The drive unit of a small robot sweeper is built on this piece. Datum: the steering axis at floor level, x right, y forward.
A steering turret hangs beneath; its 5.4 mm journal turns between heights 21 and 28.3, and its 7.8 mm shoulder pushes up at 21 with up to 50 N. The base offers a collar of 34 mm bore and three screw posts on radius 22, at 125, 215 and 305 degrees, all topped at 26. A motor, 15.1 mm along x, 20.1 along y and 25 high, stands at (28.8, 4) from 10 to 35, its tags below. A fixed 2 mm gear pin stands at (16.1, 6.3), foot at 28.5, and a turning 2 mm shaft at (4.5, 12.1). The gears' undersides lie at 33 on the pin, 29.2 on the shaft and 28.7 on the steering axis. A cover closes on it at 27.4, with screws at (-14, 0) and (17, -8.5) driven at 41.5. All screws are 2 x 6 mm tapping screws. A circuit board at 37.4, its front edge at y = -14.5, needs backing at (±5.5, -15.5), 12.5 N each. Quantity: 200,000 a year.

One moulding should carry the gears' lower bearings, because gear centres suffer when they are split between pieces. PA6 is tough enough for the screws and serves directly as a greased bearing.

The plate is 1.4 mm thick. A ring under it, 33.8 mm across, centres it in the base's collar. The turret lifts the plate off its posts, on the line between the screws at 125 and 305 degrees, so these take 25 N each; the plate's bending is to be tested.

The journal runs 7.3 mm deep in a boss with 0.1 mm of play a side. The motor drops into a pocket that tapers from 0.25 to 0.07 mm of clearance, so it goes in easily and sits firmly, with an opening in the floor for its tags. The gear pin is pressed 4.3 mm deep into a 1.94 mm hole. Two tall posts take the cover's screws. Two 2.6 mm props back the board, at 2.5 MPa each, as its edge leaves 0.3 mm of their tops uncovered.

CAD program (build123d, mm):

```python
"""Gearbox plate. The steering axis stands at x = 0, y = 50 here; heights count from the floor."""

import math
from build123d import *

WALL = 1.2
DRAFT = 1.0
FINE_DRAFT = 0.6  # ribs, bosses and bores
LEAD = 0.3  # lead-in chamfers
SHAFT_D = 2
RUN_PLAY, GRIP = 0.15, 0.06  # of a shaft in its greased bore, and of the gear pin in its hole
PRESS_D, RUN_D = SHAFT_D - GRIP, SHAFT_D + RUN_PLAY
BOSS_D = 4
PILOT_D = 1.6
CLEAR_D = 2.3
LUG_D = 6.4
CAN_D = 20.1
CAN_FLATS = 15.1
CAN_L = 25
MOTOR_Z = 35  # the motor's front face
SEAT_Z = MOTOR_Z - CAN_L
SEAT_OPEN = 15.8
MODULE, PINION_TEETH, WHEEL_TEETH, PULLEY_TEETH = 0.5, 10, 42, 18
CENTRES = MODULE * (PINION_TEETH + WHEEL_TEETH) / 2 - 0.05  # the load pushes the gears apart by their bearings' play
HUB_D = 5
TURRET_AT, MOTOR_AT = (0, 50), (28.8, 54)
PULLEY_X = MODULE * PULLEY_TEETH / 2
SECOND_AT = (PULLEY_X, TURRET_AT[1] + math.sqrt(CENTRES**2 - PULLEY_X**2))
PLATE_Z, PLATE_TOP_Z, ROOF_Z = 26, 27.4, 41.5
SECOND_Z = 29.2
FIRST_Z = 33
END_PLAY = 0.2
GEAR_ROOM_R, MOTOR_ROOM_R, MOTOR_ROOM_Y, SCREW_ROOM_R = 11.8, 8.2, 4, 3
CLOSING_SCREWS = ((-14, 50), (17, 41.5))
MOUNT_R, MOUNT_ANGLES = 22, (125, 215, 305)
GEAR_PIN_Z = 28.5
OPENING_D = 34
SHOULDER_D, SHOULDER_Z, JOURNAL_D, JOURNAL_Z = 7.8, 21, 5.4, 28.5
BOARD_Z = 37.4
BOARD_PROPS = ((-5.5, 34.5), (5.5, 34.5))


def polar(radius, angle, about=(0, 0)):
    return about[0] + radius * math.cos(math.radians(angle)), about[1] + radius * math.sin(math.radians(angle))


def bearing(a, b):
    return math.degrees(math.atan2(b[1] - a[1], b[0] - a[0]))


def lean(height, angle=FINE_DRAFT):
    return abs(height) * math.tan(math.radians(angle))


FIRST_AT = polar(CENTRES, bearing(SECOND_AT, MOTOR_AT) - math.degrees(math.acos(math.dist(SECOND_AT, MOTOR_AT) / 2 / CENTRES)), SECOND_AT)
MOUNT_SCREWS = [polar(MOUNT_R, a, TURRET_AT) for a in MOUNT_ANGLES]


def prism(sketch, z0, z1, taper=0, mode=Mode.ADD):
    """Extrudes a sketch from z0 to z1, up or down, its sides leaning in by the taper."""
    solids = [Solid.extrude(Pos(0, 0, z0) * face, (0, 0, z1 - z0)) for face in sketch.faces()]
    if taper:
        neutral = Plane((0, 0, z0), z_dir=(0, 0, z1 - z0))
        solids = [s.draft([f for f in s.faces() if abs(f.normal_at().Z) < 0.5], neutral, taper) for s in solids]
    add(solids, mode=mode)


def turned(points, places=((0, 0),), mode=Mode.ADD):
    """Revolves a section of (radius, z) about an upright axis at each place."""
    solid = Solid.revolve(Face(Wire.make_polygon([(r, 0, z) for r, z in points])), 360, Axis.Z)
    add([Pos(*at) * solid for at in places], mode=mode)


def post(places, d, tip, root, taper=FINE_DRAFT, mode=Mode.ADD):
    """A round boss, or a core, that is d across at its tip and widens toward its root."""
    turned([(0, tip), (d / 2, tip), (d / 2 + lean(root - tip, taper), root), (0, root)], places, mode)


def bore(places, d, mouth, end, taper=0, lead=LEAD):
    """A hole with a lead-in at its mouth."""
    inward = math.copysign(lead, end - mouth)
    turned([(0, mouth), (d / 2 + lead, mouth), (d / 2, mouth + inward), (d / 2 - lean(end - mouth, taper), end), (0, end)], places, Mode.SUBTRACT)


def rounded(length, width, corner=0, at=(0, 0), grow=0, angle=0):
    with BuildSketch() as outline:
        with Locations(at):
            if corner:
                RectangleRounded(length + 2 * grow, width + 2 * grow, corner + grow, rotation=angle)
            else:
                Rectangle(length + 2 * grow, width + 2 * grow, rotation=angle)
    return outline.sketch


def hull(circles):
    """The taut outline round (centre, radius) circles that are listed anticlockwise."""
    sides = []
    for (a, ra), (b, rb) in zip(circles, circles[1:] + circles[:1]):
        sides.append(bearing(a, b) - math.degrees(math.acos((ra - rb) / math.dist(a, b))))
    with BuildLine() as outline:
        for k, (centre, r) in enumerate(circles):
            following, next_r = circles[(k + 1) % len(circles)]
            CenterArc(centre, r, sides[k - 1], (sides[k] - sides[k - 1]) % 360)
            Line(polar(r, sides[k], centre), polar(next_r, sides[k], following))
    return outline.wire()


def can_outline(grow=0, at=(0, 0), angle=0):
    with BuildSketch() as outline:
        with Locations(at):
            Circle(CAN_D / 2 + grow)
            Rectangle(2 * CAN_D, CAN_FLATS + 2 * grow, rotation=angle, mode=Mode.INTERSECT)
    return outline.sketch


def gearbox_outline(grow=0):
    x, y = MOTOR_AT
    rooms = [(SECOND_AT, GEAR_ROOM_R), (CLOSING_SCREWS[0], SCREW_ROOM_R), (TURRET_AT, GEAR_ROOM_R), (CLOSING_SCREWS[1], SCREW_ROOM_R),
             ((x, y - MOTOR_ROOM_Y), MOTOR_ROOM_R), ((x, y + MOTOR_ROOM_Y), MOTOR_ROOM_R)]
    return Face(hull([(at, r + grow) for at, r in rooms]))


def lugs_outline(screws, about, reach):
    with BuildSketch() as outline:
        for at in screws:
            with Locations(Location(at, bearing(at, about))):
                Circle(LUG_D / 2)
                Rectangle(reach, LUG_D, align=(Align.MIN, Align.CENTER))
    return outline.sketch


def motor_pocket(grow=0):
    with BuildPart() as pocket:
        prism(can_outline(0.25 + grow, MOTOR_AT, 90), PLATE_TOP_Z, SEAT_Z - grow, FINE_DRAFT)
    return pocket.part


with BuildPart() as plate:
    prism(gearbox_outline(WALL), PLATE_TOP_Z, PLATE_Z, DRAFT)
    prism(lugs_outline(MOUNT_SCREWS, TURRET_AT, LUG_D), PLATE_Z, PLATE_TOP_Z)
    post([TURRET_AT], OPENING_D + 2 * WALL, PLATE_Z, PLATE_TOP_Z, 0)
    pilot = OPENING_D / 2 - 0.1  # centres the unit in the base's collar
    turned([(pilot, PLATE_Z), (pilot, PLATE_Z - 0.8), (pilot - LEAD, PLATE_Z - WALL), (pilot - WALL, PLATE_Z - WALL), (pilot - WALL, PLATE_Z)], [TURRET_AT])
    add(motor_pocket(WALL))
    add(motor_pocket(), mode=Mode.SUBTRACT)
    prism(rounded(CAN_FLATS, SEAT_OPEN, at=MOTOR_AT), SEAT_Z, SEAT_Z - WALL, mode=Mode.SUBTRACT)  # for the tags
    post([TURRET_AT], SHOULDER_D + 0.6, SHOULDER_Z, PLATE_Z, DRAFT)
    post([TURRET_AT], SHOULDER_D, JOURNAL_Z, PLATE_TOP_Z, DRAFT)
    bore([TURRET_AT], JOURNAL_D + 0.2, SHOULDER_Z, JOURNAL_Z, FINE_DRAFT)
    post([SECOND_AT], HUB_D, SECOND_Z - END_PLAY, PLATE_TOP_Z)
    bore([SECOND_AT], RUN_D, SECOND_Z - END_PLAY, PLATE_Z)
    post([FIRST_AT], HUB_D - 0.4, FIRST_Z - END_PLAY, PLATE_TOP_Z)
    bore([FIRST_AT], PRESS_D, FIRST_Z - END_PLAY, GEAR_PIN_Z)
    post(CLOSING_SCREWS, BOSS_D, ROOF_Z, PLATE_TOP_Z)
    bore(CLOSING_SCREWS, PILOT_D, ROOF_Z, PLATE_TOP_Z, FINE_DRAFT)
    post(MOUNT_SCREWS, CLEAR_D, PLATE_Z, PLATE_TOP_Z, 0, Mode.SUBTRACT)
    post(BOARD_PROPS, 2.6, BOARD_Z, PLATE_TOP_Z)  # they back the board under the button

result = plate.part
```
